Under one girder of a robot's beam hang a guide rail and, beside it, the gear rack that drives the trolley. This part gives both a true seat.
- Datum: the rail's centre line and its outer end.
- Rail: 23 mm wide, 2,140 mm long, 36 M6 screws at a pitch of 60 mm, the first at 20 mm.
- Rack: from 284.6 to 2,144.4 mm along. Its back is 29 mm and its tooth roots are 48.5 mm from the centre line. Fifteen M6 screws at a pitch of 125 mm, 38 mm from the line, the first at 339.6 mm.
- The girder's side stands 23 mm from the line, on the rack's side; its lower corner is rounded to 8 mm.
- The pinion pushes 2,000 N along the rack and 730 N toward the rail.
- Rail and rack must stay parallel.
- Needed: 60 a year.

Rail and rack must be parallel, so one piece carries both, and one rib lines up both. The rib is 17.5 mm wide and stands 3 mm proud; the rail lies against one flank and the rack's back against the other. The pinion's 730 N presses the rack on to the rib, not on its screws.

The pad is S235, sawn from 60 x 18 mm bright bar and welded to the girder. Seats and rib are then milled in place, so welding cannot spoil them. The seats finish 12 mm thick, which gives the M6 threads two diameters.

The 60 mm width ends at the tooth roots and leaves the teeth free. It carries the rack past the girder's edge. At 2,150 mm it is a little longer than rail and rack.

The model, in OpenSCAD:

```openscad
// Rack pad.

$fn = 96;

LIFT_GUIDE_HEIGHT = 70;  // HGH45CA
REACH_GUIDE_RAIL_W = 23;  // HGH25CA
REACH_GUIDE_PITCH = 60;
COLUMN_X = 500;
PAD_T = 18;
RAIL_X = -COLUMN_X / 2 - PAD_T;
CARRIAGE_T = 20;
BLOCK_SEAT = 3;
BEAM_X = RAIL_X - LIFT_GUIDE_HEIGHT - CARRIAGE_T + BLOCK_SEAT;
REACH_RAIL_Y = 128;
REACH_RAIL_X = -2360;
REACH_SCREWS = 36;
REACH_HOLES = [for (k = [0 : REACH_SCREWS - 1]) 20 + k * REACH_GUIDE_PITCH];
REACH_PAD_T = 12;
RACK_PAD_W = 60;
REACH_PAD_L = 2150;
REACH_SHOULDER = 3;
REACH_MODULE = 2;
RACK = 24;
RACK_AHEAD = 164;
RACK_Y = -77;
RACK_BOLT_Y = -13;
RACK_PITCH = PI * REACH_MODULE;
RACK_HOLES = [for (k = [0 : 14]) 55 + 125 * k];
RADIUS = 1550;
TROLLEY_X = -RADIUS - BEAM_X;
DRIVE_X = 150;
RACK_X = TROLLEY_X + DRIVE_X - RACK_AHEAD * RACK_PITCH;

edge = -REACH_GUIDE_RAIL_W / 2;
shoulder = REACH_GUIDE_RAIL_W / 2;
rack_back = RACK_Y + REACH_MODULE - RACK + REACH_RAIL_Y;
eps = 0.01;

module holes(d, xs, y) {
    for (x = xs)
        translate([x, y, -eps])
            cylinder(d = d, h = REACH_PAD_T + 2 * eps);
}

// rail and rack lie against one rib, milled with their seats on the welded beam
difference() {
    union() {
        translate([0, edge, 0])
            cube([REACH_PAD_L, RACK_PAD_W, REACH_PAD_T]);
        translate([0, shoulder, -REACH_SHOULDER])
            cube([REACH_PAD_L, rack_back - shoulder, REACH_SHOULDER + eps]);
    }
    holes(6, REACH_HOLES, 0);
    translate([RACK_X - REACH_RAIL_X, RACK_Y + REACH_RAIL_Y, 0])
        holes(6, RACK_HOLES, RACK_BOLT_Y);
}
```
